Parts wait for a robot in a tray that slopes 5° down toward the operator. Please design its support, which is welded to a flat steel table. Datum: the support's middle on the table, x to the right, y to the rear. Two spacer bars carry the tray; their undersides lie in the sloping plane, which is 128 above the table at the middle. Each bar is held from above by two M6 screws, at x = 5 and 55; along the slope they lie 260 in front of and behind the middle. A full tray weighs about 20 kg. A table screw with a 10.5 mm head sits at x = 23, y = -280 and must still go in and out. Room: 92 to the right, 150 to the left, 316 to the front. The operator looks at the front end, which should be closed. 20 a year.

I fold a channel from 3 mm S235: a top 176 wide and 600 long, with two side walls whose lower edges are cut at 5°. The slope then lies in the blank, and the walls stand flat on the table for welding. The height runs from about 102 in front to 154 behind. At 88 each side it stays inside the 92 on the right.

A flap bent down from the top closes the front. It is 158 wide, so an open seam stays at each corner and no corner weld is needed.

Three millimetres is too thin for M6 threads. The four screw places get 8.7 mm holes for self-clinching nuts, set before the stand is welded down, while its underside can still be reached.

Over the table screw there is a 16 mm hole in the top. The front spacer bar, 30 wide, covers 2 mm of its rear edge, so the tray and that bar come off first. Then the 10.5 mm head and its driver pass through it, and the table comes off with the stand on it. The part is laser-cut, bent, drilled in a jig and powder-coated with the table.

The part in FreeCAD (millimetres):

```python
"""Tray stand. A channel on a slope; a flap closes its front, with an open seam at each corner.
It is drawn with its top level: the origin is the middle of the top's upper face, 128 above the table, and y runs up the slope to the rear."""

import math
import FreeCAD as App
import Part
from FreeCAD import Vector

WIDTH = 1220
POST = 90
RIGHT_X = (WIDTH - POST) / 2
LEFT_X = POST - RIGHT_X  # the posts beside the table, from the machine's middle
MIDDLE_X = (LEFT_X + RIGHT_X) / 2
CROSS_SCREWS = 800  # between the table's left and right screws
SHEET_T = 3  # the stand's sheet
BEARER_YS = (160, 760)
TRAY_TILT = 5
STAND_X, STAND_Y, STAND_W, STAND_L, STAND_H = 422, 440, 176, 600, 128  # STAND_H at its middle
TRAY_SCREWS = (50, 520)
STAND_ACCESS = 16  # for the driver, over the table screw that the stand covers
CLINCH = {6: (8.7, 11, 4)}  # self-clinching nuts: shank, body and its height


def folded(points, thickness, along, tight=1):
    """A bent sheet, on the left of the line through points when looking along it; the inside radius is tight thicknesses.
    All its bends turn left."""
    axis = Vector(along).normalize()
    ways = [(b - a).normalize() for a, b in zip(points, points[1:])]
    sides = [way.cross(axis) for way in ways]
    mitres = [sides[0], *((a + b) * (1 / (1 + a.dot(b))) for a, b in zip(sides, sides[1:])), sides[-1]]
    other = [p + m * thickness for p, m in zip(points, mitres)]
    sheet = Part.Face(Part.makePolygon(points + other[::-1] + points[:1])).extrude(along)
    for corners, radius in ((other[1:-1], tight * thickness), (points[1:-1], (tight + 1) * thickness)):
        middles = [corner + along * 0.5 for corner in corners]
        bends = [e for e in sheet.Edges if any(e.CenterOfMass.isEqual(m, 1e-4) for m in middles)]
        sheet = sheet.makeFillet(radius, bends)
    return sheet


def drill(place, d):
    """A cutter through the top."""
    return Part.makeCylinder(d / 2, 3 * SHEET_T, place - Vector(0, 0, 2 * SHEET_T))


TRAY_BARS = [Vector(20, y, 0) for y in (-TRAY_SCREWS[1] / 2, TRAY_SCREWS[1] / 2)]
BAR_SCREWS = [Vector(10 + x, 0, 0) for x in (-TRAY_SCREWS[0] / 2, TRAY_SCREWS[0] / 2)]
STAND_CUTS = [drill(bar + screw, CLINCH[6][0]) for bar in TRAY_BARS for screw in BAR_SCREWS]
ACCESS_AT = Vector(MIDDLE_X + CROSS_SCREWS / 2 - STAND_X, (BEARER_YS[0] - STAND_Y) / math.cos(math.radians(TRAY_TILT)), 0)

half, front = STAND_W / 2, -STAND_L / 2 - 2 * SHEET_T
flap = math.floor((STAND_H + front * math.sin(math.radians(TRAY_TILT))) / math.cos(math.radians(TRAY_TILT)))

section = [(half, -2 * STAND_H), (half, 0), (-half, 0), (-half, -2 * STAND_H)]
stand = folded([Vector(x, -STAND_L / 2, z) for x, z in section], SHEET_T, Vector(0, STAND_L, 0))
below = Part.makeBox(2 * STAND_W, 2 * STAND_L, 2 * STAND_H, Vector(-STAND_W, -STAND_L, -3 * STAND_H))
stand = stand.cut(below.rotated(Vector(0, 0, 0), Vector(1, 0, 0), -TRAY_TILT))

side = half - 3 * SHEET_T
section = [(front + 20, 0), (front, 0), (front, -flap)]
stand = stand.fuse(folded([Vector(side, y, z) for y, z in section], SHEET_T, Vector(-2 * side, 0, 0))).removeSplitter()
stand = stand.cut(STAND_CUTS + [drill(ACCESS_AT, STAND_ACCESS)])

result = stand
Part.show(result)
```
